A vacuum pump's exhaust gas passes up a vertical stainless tube. This part closes the tube's foot and catches oil vapour before it reaches the outlet. Zero is the tube's lower end.
- Tube: 25.4 mm outside, 23 mm bore, 49.5 mm high, with a central 9 mm outlet in its top.
- Gas enters from the side through a pipe of 10.9 mm bore. The lowest point of that bore is at 4.9 mm, and caught oil must drain out there.
- No straight path from pipe to outlet, yet at least 100 mm² for the gas.
- An M3 × 6 screw from below fixes an earth wire's ring tag.
- 1 bar from outside; no leak through the screw's hole.

Floor and baffle can be one turned 304 piece, which saves joints inside the vacuum.

A 2 mm rim, 25.4 mm across, butts against the tube for welding. Inside it the floor rises to 5 mm, level with the pipe, so oil runs out instead of forming a pool. The narrow moat around the raised floor still keeps about 0.5 ml.

A 7 mm post carries three discs, 19 mm across and 1.5 mm thick, at 18, 26 and 34 mm. The lowest clears the top of the pipe's bore by about 2 mm. Around each disc 132 mm² stays open, and any line that passes the discs near the wall misses the 9 mm outlet.

The M3 thread is blind: 6.5 mm of thread in an 8 mm hole, which ends inside the post with over 2 mm of steel around it.

The model, in CadQuery:

```python
"""Baffle plug. The condenser's floor, raised to drain into the foreline, with the discs that catch oil vapour above it."""

import cadquery as cq

M3 = 3
M3_CORE = 2.5
CONDENSER_D = 25.4
PLUG_RIM = 2
PLUG_FLOOR = 5
PLUG_FOOT_D = 21
BAFFLE_D, BAFFLE_T, BAFFLE_HEIGHTS, POST_D = 19, 1.5, (18, 26, 34), 7
BOND_THREAD = 6.5
BOND_HOLE = 8

part = (
    cq.Workplane("XY")
    .circle(CONDENSER_D / 2)
    .extrude(-PLUG_RIM)
    .union(cq.Workplane(obj=cq.Solid.makeCone(PLUG_FOOT_D / 2, BAFFLE_D / 2, PLUG_FLOOR)))
    .union(cq.Workplane("XY").circle(POST_D / 2).extrude(BAFFLE_HEIGHTS[-1]))
)
for z in BAFFLE_HEIGHTS:
    part = part.union(cq.Workplane("XY", origin=(0, 0, z)).circle(BAFFLE_D / 2).extrude(BAFFLE_T))

# blind thread for the earth bond
bottom = cq.Workplane("XY", origin=(0, 0, -PLUG_RIM))
part = part.cut(bottom.circle(M3_CORE / 2).extrude(BOND_HOLE))
part = part.cut(bottom.circle(M3 / 2).extrude(BOND_THREAD))

result = part
```
